We need the plate that ties a robot arm's foot to a wooden table top 30 mm thick. Take the centre of its upper face as datum, x along the long side.

The foot, 150 mm round with four lugs for its screws, stands on that face. Four M8 screws come down through it on a 170 mm circle, at 45° to x, and reach 13.4 mm below the face. Two 8 mm dowels, 16 mm long, sit at y = ±67 and stand 8 mm up into the foot; they must not fall through.

Four M8 x 65 bolts at x = ±105, y = ±50 pass through plate and table to 3 mm washers and 9.2 mm lock nuts. The plate may cover 280 x 200 mm. In an emergency stop the arm tips the foot with 700 Nm, in any direction. Hands touch the edges, and flour and splashes reach it. 2,000 a year.

The bolts leave 65 − 30 − 3 − 9.2 = 22.8 mm for the plate, so I take 20 mm plate in 6061-T6. That gives the foot screws their full 13.4 mm of thread, 1.7 times their diameter, and leaves 12 mm under dowel holes 8 mm deep. Those holes are blind, so the dowels can't drop.

Tipping pulls about 2.6 kN on each of the two worst foot screws, 45 mm along x from the table bolts. Over half the plate's width that is 2,600 × 45 / (85 × 20² / 6) = 21 MPa, so strength doesn't set the thickness.

The outline is 240 x 170 mm, which leaves 10.5 mm outside the bolts' 9 mm holes at the short sides. It is milled in two set-ups: the top with its holes, then the underside, where the tapped holes get a countersink. Edges have 0.5 mm chamfers for the hands. The upper face has no holes but those for the bolts, screws and dowels. Four spare 10 mm holes at 210 x 140 mm, with nothing through them, would be open pockets 20 mm deep that gather flour and splashes.

The part in build123d (millimetres):

```python
"""Table plate. z = 0 is its underside; the upper face, the brief's datum, is at z = 20."""

import math
from build123d import *

LEAD = 0.5
CLEAR = {2: 2.4, 2.5: 2.9, 3: 3.4, 4: 4.5, 5: 5.5, 6: 6.6, 8: 9}
PLATE, PLATE_CORNER = (240, 170, 20), 1
PLATE_BOLTS = (210, 100)
LUG_AT = 85
DOWEL_D, DOWEL_AT, DOWEL_IN = 8, 67, 8


def polar(r, angle, z=0):
    return Vector(r * math.cos(math.radians(angle)), r * math.sin(math.radians(angle)), z)


def circle_of(r, count, z=0):
    """Even places on a circle, half a step off the x axis."""
    return [Pos(polar(r, (k + 0.5) * 360 / count, z)) for k in range(count)]


def plate_outline():
    with BuildSketch(mode=Mode.PRIVATE) as outline:
        RectangleRounded(*PLATE[:2], PLATE_CORNER)
    return outline.sketch


FLIP = Rot(180, 0, 0)

with BuildPart() as plate:
    extrude(plate_outline(), PLATE[2])
    chamfer(plate.edges().filter_by(Plane.XY), LEAD)
    with Locations((0, 0, PLATE[2])):
        with GridLocations(*PLATE_BOLTS, 2, 2):
            Hole(CLEAR[8] / 2)
        with GridLocations(0, 2 * DOWEL_AT, 1, 2):
            Hole(DOWEL_D / 2, DOWEL_IN)
    with Locations([p * FLIP for p in circle_of(LUG_AT, 4)]):
        CounterSinkHole(4, 4 + LEAD, counter_sink_angle=90)

result = plate.part
```
